Background: in a laser welding gun, beam and argon reach the nozzle through this long hollow part. Sliding it sets the nozzle's distance from the focus. All positions count forward from the outer end of the collet that clamps it.

- Collet: 13 mm long, bore 9.96 mm. Behind it the part runs in a 10.02 mm bore.
- A window holder stands 31 mm behind the datum.
- Nozzle: copper, 16 mm across, with an M10 x 1 thread 12 mm long including its neck. It seats at 116 mm, and its tip is at 140 mm.
- Slide: 4 mm each way with the collet fully filled.
- Beam: 3.3 mm wide at the inner end, narrowing to the focus, and swinging by up to 1 mm.
- A knock of 50 N across the nozzle's tip must not bend it.
- It conducts a sensing current. Spatter and heat at the front.
- Quantity: 200 a year.

A knock at the tip acts 140 mm from the clamp, so 50 N makes 7 N m. The shank is 9.96 mm outside and 6.5 mm inside, with a section modulus of 79 mm³, so it sees 88 MPa. Stainless 420 stands that easily, conducts, and resists spatter where aluminium would mark under the collet.

The 6.5 mm bore leaves 0.6 mm beside the beam even at full swing. It is deep for its width, 118 mm, and is the slow step in an otherwise simple turned part.

An M10 thread doesn't fit in a 10 mm shank. The front therefore widens to a 16 mm sleeve, 43 mm long, which leaves 3 mm of wall round the thread and gives the nozzle a full seat of its own diameter. The thread runs 14 mm deep, so the nozzle seats before it bottoms.

The inner end stands 6 mm behind the collet. It can go 4 mm forward and keep the collet filled, and 12 mm back before it enters the window holder.

The part in CadQuery (millimetres):

```python
"""Barrel. Slides in the collet, without turning, to set the focus.
z runs forward, and z = 0 lies 81 mm behind the collet's outer end."""

import cadquery as cq

SLIP = 0.04  # comes off the shank's diameter
LEAD = 0.5  # lead-in chamfer
BARREL_D = 10
SLEEVE_START = 154
SLEEVE_D = 16
NOZZLE_START = 197


def section(*corners):
    """Half section of a round piece, from corners (diameter, z)."""
    return cq.Workplane("XZ").polyline([(d / 2, z) for d, z in corners]).close()


BARREL_START = 62
BARREL_BORE = 6.5
NOZZLE_THREAD = 12
BARREL_TAP, BARREL_SHANK = NOZZLE_START - NOZZLE_THREAD - 2, BARREL_D - SLIP

barrel = section(
    (BARREL_BORE, BARREL_START),
    (BARREL_SHANK - 2 * 0.7, BARREL_START),
    (BARREL_SHANK, BARREL_START + 0.7),
    (BARREL_SHANK, SLEEVE_START),
    (SLEEVE_D - 2 * 1.5, SLEEVE_START),
    (SLEEVE_D, SLEEVE_START + 1.5),
    (SLEEVE_D, NOZZLE_START - LEAD),
    (SLEEVE_D - 2 * LEAD, NOZZLE_START),
    (BARREL_D, NOZZLE_START),
    (BARREL_D, BARREL_TAP),
    (9, BARREL_TAP),
    (9, BARREL_TAP - 2),
    (BARREL_BORE, BARREL_TAP - 2.5),
).revolve(360, (0, 0), (0, 1))

result = barrel
```
